Side plate for a welding wire reel. The same part serves on both sides of the coil, and the outer one comes off whenever a coil is changed.

- Coil on its basket: bore 300 mm, outside 385 mm, 25 kg. It hangs 3.5 mm below the reel's centre.
- Six pins carry the basket between the flanges. They are 16 mm across with M6 threads in their ends, on a 278 mm circle at 15° and every 60° from there.
- The hub has a 59.6 mm spigot and a 90 mm shoulder, with M6 threads on a 74 mm circle at 15°, 135° and 255°.
- The outer flange must pass over a 50 mm washer that stays on the axle.
- The operator should see how much wire is left.
- 80 a year.

The outside diameter is 400 mm. The coil's lowest edge is 192.5 + 3.5 = 196 mm from the centre, so the rim still covers it by 4 mm.

Between rim and hub only six spokes remain, but they don't show how much wire is left. The coil's side reaches from 150 to 192.5 mm from its centre, and a plain rim would hide all beyond 155 mm, so at most the innermost 8.5 mm would show, at the top. The rim therefore has a radial slot midway between each two spokes, 12 mm wide and from 160 to 190 mm from the centre. A full coil's top edge stands at 192.5 - 3.5 = 189 mm, just within a slot, and sinks toward the hub as the wire runs off. There only the 5 mm of rim inside the slot still hides wire. The rim is 45 mm wide and backs the coil's side. The spokes are 24 mm wide and lie at the pins' angles, so each 16 mm pin seats fully on steel with 4 mm to spare on either side. A 100 mm disc in the middle covers the hub's shoulder. All inner corners have 6 mm radii.

The 60 mm bore fits the spigot and also clears the 50 mm washer. All screw holes are 6.6 mm, and both flanges carry the full pattern, so one part number serves.

Flat 5 mm S235 needs no folding: the outline and holes are cut from plate, then powder coated.

The part in build123d (millimetres):

```python
"""Reel flange. The outer one comes off over the 50 mm washer, once the three knobs that hold it to the pins are out."""

from math import cos, hypot, radians, sin
from build123d import *

CLEAR = {3: 3.4, 4: 4.5, 5: 5.5, 6: 6.6, 8: 9, 10: 11, 12: 13.5, 16: 17.5, 20: 22}
REEL_D = 400
REEL_T = 5
REEL_RIM = 45
REEL_SLOT = (160, 190, 12)  # start and end from the centre, and width; the slots show how much wire is left
REEL_SPOKE = 24
REEL_SEAT = 294
REEL_PIN_D = 16
REEL_SPOKE_ANGLE = 15
REEL_HUB_D = 90
REEL_SPIGOT = 60
REEL_HUB_PCD = 74


def circle(diameter, count, start=0):
    turns = [radians(start + 360 * k / count) for k in range(count)]
    return [(diameter / 2 * cos(t), diameter / 2 * sin(t)) for t in turns]


REEL_PINS, HUB_SCREWS = circle(REEL_SEAT - REEL_PIN_D, 6, REEL_SPOKE_ANGLE), circle(REEL_HUB_PCD, 3, REEL_SPOKE_ANGLE)

with BuildPart() as flange:
    with BuildSketch() as shape:
        Circle(REEL_D / 2)
        with Locations(Rot(0, 0, REEL_SPOKE_ANGLE)):  # these circles start within a spoke, clear of the corners to be rounded
            Circle(REEL_D / 2 - REEL_RIM, mode=Mode.SUBTRACT)
            Circle(REEL_HUB_D / 2 + 5)
        with PolarLocations(REEL_D / 4 - 10, 6, REEL_SPOKE_ANGLE):
            Rectangle(REEL_D / 2 - 40, REEL_SPOKE)
        fillet(shape.vertices().filter_by(lambda v: REEL_HUB_D / 2 < hypot(v.X, v.Y) < REEL_D / 2 - 1), 6)
        Circle(REEL_SPIGOT / 2, mode=Mode.SUBTRACT)
        with PolarLocations((REEL_SLOT[0] + REEL_SLOT[1]) / 2, 6, REEL_SPOKE_ANGLE + 30):
            SlotOverall(REEL_SLOT[1] - REEL_SLOT[0], REEL_SLOT[2], mode=Mode.SUBTRACT)
        with Locations(*REEL_PINS, *HUB_SCREWS):
            Circle(CLEAR[6] / 2, mode=Mode.SUBTRACT)
    extrude(amount=REEL_T)

result = flange.part
```
